- Holds the elbow motor on a robot's forearm and lets its belt be tightened.
- Datum: elbow axis, x towards the tail, z = 0 on top of four bosses with M5 threads at (24, ±55) and (72, ±44).
- Motor: 1.7 kg, stands upright at x = 57.5 and must shift by ±2 along x. Pilot Ø50, 3 high; four M4 screws from above on a Ø70 circle, at 45°.
- The motor's pulley turns 1.5 below z = 0.
- A cable sleeve, Ø28, stands on the elbow axis and stays there when the motor is taken out.
- The hood's inner wall is at y = ±69 as far back as x = 38, and from there runs round the tail at a radius of 69 about (38, 0). Two of its bosses, 10 wide at x = 44, come in to y = ±61.7.
- Loads: 134 N in the belt, about 100 N sideways from the swinging motor.
- 1,500 a year, indoors.

The motor's 3 mm pilot has to end inside the plate, because the pulley runs just below. In 4 mm steel it does, and M4 threads still get more than five turns. Aluminium would have to be thicker for the same threads. The outline is laser-cut, the threads are tapped in a jig and the plate is zinc plated.

The motor is fixed to the plate, in a 50.2 mm hole, and the whole plate slides. Four slots, 5.5 wide with 4 mm between end centres, give the ±2 mm. The screws need washers over them.

The front edge lies at x = 14 and has a bite of 18 mm radius round the elbow axis. The sleeve stays clear over the whole travel, and motor and plate come away towards the tail. The plate is 124 mm wide at the front bosses and narrows between x = 33 and 42, where the hood's bosses stand in the way.

The part in FreeCAD (millimetres):

```python
"""J2 motor plate."""

import math
import FreeCAD as App
import Part
from FreeCAD import Vector

CLEAR = {3: 3.4, 4: 4.5, 5: 5.5, 6: 6.6, 8: 9.0}  # ISO 273 medium
TENSION = 2  # a motor or idler slides this far each way to tighten its belt


def ring(diameter, count, start=0):
    """Points evenly spaced on a circle."""
    return [polar(diameter / 2, start + 360 * k / count) for k in range(count)]


def polar(radius, angle):
    return radius * math.cos(math.radians(angle)), radius * math.sin(math.radians(angle))


def pairs(*points):
    """Each point and its twin across the centre line."""
    return [(x, side * y) for x, y in points for side in (1, -1)]


def about(centre, points):
    return [(centre[0] + x, centre[1] + y) for x, y in points]


GT5 = dict(pitch=5)


def pitch_radius(form, teeth):
    return teeth * form["pitch"] / (2 * math.pi)


def belt_drive(form, teeth, driven, driver):
    """A belt of so many teeth round two pulleys, with the distance between their axes."""
    r1, r2, span = pitch_radius(form, driven), pitch_radius(form, driver), teeth * form["pitch"] / 2
    for _ in range(30):
        lean = math.asin((r1 - r2) / span)
        span = (teeth * form["pitch"] - r1 * (math.pi + 2 * lean) - r2 * (math.pi - 2 * lean)) / (2 * math.cos(lean))
    return dict(teeth=teeth, driven=driven, driver=driver, span=span)


J2_BELT = belt_drive(GT5, 57, 34, 34)
J2_MOTOR = dict(pilot=50, circle=70)
SLEEVE_PASS = 36
J2_MOTOR_AT = (J2_BELT["span"], 0)
J2_BOSSES = pairs((24, 55), (72, 44))
DECK_T = 4
J2_MOUNT_X = (14, 92)
J2_MOUNT_HALF = 62
CENTRE = [(0, 0)]


def rod(d, low, high, at=CENTRE):
    return [Part.makeCylinder(d / 2, high - low, Vector(x, y, low)) for x, y in at]


def outline(points):
    """A flat shape through the points."""
    corners = [Vector(x, y, 0) for x, y in points]
    return Part.Face(Part.makePolygon(corners + corners[:1]))


def mirrored(points):
    """Half an outline, closed by its twin across the centre line."""
    return [(x, -y) for x, y in points] + points[::-1]


def motor_screws(motor, at=(0, 0)):
    return about(at, ring(motor["circle"], 4, 45))


def slots(at, width, height):
    """Slots that let a belt be tightened along x."""
    r = width / 2
    shapes = []
    for x, y in at:
        left, right = x - TENSION, x + TENSION
        wire = Part.Wire([
            Part.LineSegment(Vector(left, y - r, 0), Vector(right, y - r, 0)).toShape(),
            Part.Arc(Vector(right, y - r, 0), Vector(right + r, y, 0), Vector(right, y + r, 0)).toShape(),
            Part.LineSegment(Vector(right, y + r, 0), Vector(left, y + r, 0)).toShape(),
            Part.Arc(Vector(left, y + r, 0), Vector(left - r, y, 0), Vector(left, y - r, 0)).toShape(),
        ])
        shapes.append(Part.Face(wire).extrude(Vector(0, 0, height)))
    return shapes


front, back = J2_MOUNT_X
shape = outline(mirrored([(front, J2_MOUNT_HALF), (33, J2_MOUNT_HALF), (42, 54), (78, 51), (back, 30)]))
plate = shape.extrude(Vector(0, 0, DECK_T))
corners = [e for e in plate.Edges if abs(e.CenterOfMass.z - DECK_T / 2) < 1e-6]
plate = plate.makeFillet(5, corners)

holes = slots(J2_BOSSES, CLEAR[5], DECK_T)
holes += rod(SLEEVE_PASS, 0, DECK_T)
holes += rod(J2_MOTOR["pilot"] + 0.2, 0, DECK_T, [J2_MOTOR_AT])
holes += rod(4, 0, DECK_T, motor_screws(J2_MOTOR, J2_MOTOR_AT))

result = plate.cut(holes).removeSplitter()
Part.show(result)
```
